We need the case of a frameless servo motor in a robot joint. All heights count from its mounting face at the gear's adapter.

1. The adapter has a pilot of 85 mm, 3 mm long, and a 110 mm rim. Sixteen M5 cap screws (heads 8.5 mm) on a 100 mm circle clamp the case to it, as do two M4 at 101.25° and 281.25°.
2. Stator: 85 mm outside, glued in, from 11 to 41 mm; windings reach 48 mm.
3. Rear rotor bearing: 42 mm outside, 48.2 to 55.2 mm, free to slide. A spring and a shim behind it reach 56 mm.
4. End face at 58 mm: it carries a brake on four M3 studs on an 82 mm circle at 45°, which enter 5 mm, and two 3 mm dowels on that circle at 90° and 270°, 5 mm deep.
5. Three 3 mm leads leave side by side, 36 mm from the axis at 180°. The thermistor's thin wires leave with them.
6. Torque on the stator: 5.2 N m at peak.
7. 400 a year.

Stator bore, pilot bore and bearing seat must share an axis. All open toward the mounting face, so one chucking on the lathe can cut them from 6061-T6, which also carries the winding's heat outward.

The 85 mm bore runs from the mounting face to 41 mm, where a step to 83 mm stops the stator. The body is 91 mm outside. That leaves a 3 mm wall round the stator, and lets the M5 heads pass with 0.25 mm to spare.

The flange is 6 mm thick. The end wall is 9 mm thick and starts 1 mm behind the windings. It holds the bearing in a 42 mm seat, 7 mm deep. A lip of 38 mm bore behind that carries shim and spring.

The stud threads and dowel holes end inside the wall, so no chips pass through them to the windings. A 10 mm hole lets the three leads out; side by side they take 9 mm. The thermistor's wires pass beside the row, where up to 3.5 mm is free.

CAD program (OpenSCAD, mm):

```openscad
// Large motor housing. Its mounting face lies at z = 79, and z runs toward the brake.

$fn = 96;
eps = 0.01;

EDGE = 0.5;  // lead-in chamfer
POINT = 140;  // drill point
PITCH = [[3, 0.5], [4, 0.7], [5, 0.8], [6, 1]];
CLEAR = [[3, 3.4], [4, 4.5], [5, 5.5], [6, 6.6]];
MOTOR_FLANGE = 6;
MOTOR_BACK = 9;
MOTOR_BEARING = 7;
BRAKE_FLANGE = 3;
POST_STUD = 8;
POSTS = 4;
HEAD_PIN = 3;
HEAD_PIN_IN = 5;

// base and elbow: size 32 strain wave set, 85 x 30 motor
gear = 110;
gear_circle = 100;
gear_screw = 5;
gear_bolts = 16;
motor = 91;
stator = 85;
stack = 30;
stack_gap = 3;
winding = 7;
motor_screw = 4;
journal_bearing = 42;
post_circle = 82;
lead_radius = 36;
lead_hole = 10;

// height of each layer
motor_z = 79;
front_z = motor_z + 1;
stack_z = front_z + MOTOR_BEARING + stack_gap;
stack_end = stack_z + stack;
wall_z = stack_end + winding + 1;
bearing_end = wall_z + MOTOR_BEARING;
brake_z = wall_z + MOTOR_BACK;

// The closed half section, with its square outer corners chamfered.
module motor_housing_profile() {
    flange_r = gear / 2;
    motor_r = motor / 2;
    stator_r = stator / 2;
    winding_r = stator_r - 1;
    bearing_r = journal_bearing / 2;
    lip_r = bearing_r - 2;
    stator_edge = 0.4 * (stator_r - winding_r);

    polygon([
        // outside, upward
        [flange_r - EDGE, motor_z],
        [flange_r, motor_z + EDGE],
        [flange_r, motor_z + MOTOR_FLANGE - EDGE],
        [flange_r - EDGE, motor_z + MOTOR_FLANGE],
        [motor_r, motor_z + MOTOR_FLANGE],
        [motor_r, brake_z - EDGE],
        [motor_r - EDGE, brake_z],
        // inside, downward
        [lip_r + EDGE, brake_z],
        [lip_r, brake_z - EDGE],
        [lip_r, bearing_end + EDGE],
        [lip_r + EDGE, bearing_end],
        [bearing_r, bearing_end],
        [bearing_r, wall_z + EDGE],
        [bearing_r + EDGE, wall_z],
        [winding_r, wall_z],
        [winding_r, stack_end + stator_edge],
        [winding_r + stator_edge, stack_end],
        [stator_r, stack_end],
        [stator_r, motor_z + EDGE],
        [stator_r + EDGE, motor_z]
    ]);
}

module circle_of(d, count, start = 0) {
    for (k = [0 : count - 1])
        rotate([0, 0, start + 360 * k / count])
            translate([d / 2, 0, 0])
                children();
}

// Holes go down from z = 0.
module through_hole(d, depth) {
    translate([0, 0, -depth - eps])
        cylinder(d = d, h = depth + 2 * eps);
}

module blind_hole(d, depth) {
    tip = d / 2 / tan(POINT / 2);
    rotate_extrude()
        polygon([[0, -depth - tip], [d / 2, -depth], [d / 2, eps], [0, eps]]);
}

// A blind tapped hole is drilled deeper.
module tapped_hole(d, depth) {
    pitch = lookup(d, PITCH);
    blind_hole(d - pitch, depth + 2.5 * pitch);
    translate([0, 0, -depth])
        cylinder(d = d, h = depth + eps);
}

module motor_housing_holes() {
    translate([0, 0, motor_z + MOTOR_FLANGE]) {
        circle_of(gear_circle, gear_bolts)
            through_hole(lookup(gear_screw, CLEAR), MOTOR_FLANGE);
        circle_of(gear_circle, 2, 90 + 180 / gear_bolts)
            through_hole(lookup(motor_screw, CLEAR), MOTOR_FLANGE);
    }
    translate([0, 0, brake_z]) {
        circle_of(post_circle, POSTS, 45)
            tapped_hole(3, POST_STUD - BRAKE_FLANGE + 1);
        circle_of(post_circle, 2, 90)
            blind_hole(HEAD_PIN, HEAD_PIN_IN + 1.5);
        translate([-lead_radius, 0, 0])
            through_hole(lead_hole, MOTOR_BACK);
    }
}

difference() {
    rotate_extrude($fn = 240)
        motor_housing_profile();
    motor_housing_holes();
}
```
